On top of a display stand's column, a flat seat is needed for the pelvis of a humanoid robot. Taking the column's axis as origin and y toward the rear, the column below is a steel tube of 70 x 70 x 3 mm; the pelvis, 20 mm thick, rests across the seat from y = -10 to 10; and two upright steel bars, each 16 mm wide at x = ±27 and reaching from y = 10 to 40, stand on it and hold the pelvis back. When the robot leans forward, about 300 N m tries to lift the bars, roughly 4.3 kN on each. Yearly need: 50, for indoor use.

The seat has to join three things by welding, so it is a plain plate of S235, laser-cut, with no holes. It measures 84 x 90 x 8 mm.

Its edges follow from the welds. At the front and sides it stands 7 mm past the tube, which gives the fillet underneath a ledge to lie on. At the rear it runs to y = 48, 8 mm behind the bars, for the fillet at their backs.

The thickness can stay modest because the loads fall near the tube's walls. The pelvis reaches across both side walls, and each bar's centre lies less than 9 mm from both the rear wall and a side wall, so the 4.3 kN pull has only a short span over which to bend the plate. The corners are rounded by 5 mm, so that nobody is scratched and the powder coat holds on them.

The part in OpenSCAD (millimetres):

```openscad
// Post cap.

$fn = 96;

POST_CAP = 8;
CORNER_RADIUS = 5;

module rect(u0, u1, v0, v1, radius) {
    translate([u0 + radius, v0 + radius])
        offset(r = radius)
            square([u1 - u0 - 2 * radius, v1 - v0 - 2 * radius]);
}

linear_extrude(height = POST_CAP)
    rect(-42, 42, -42, 48, CORNER_RADIUS);
```
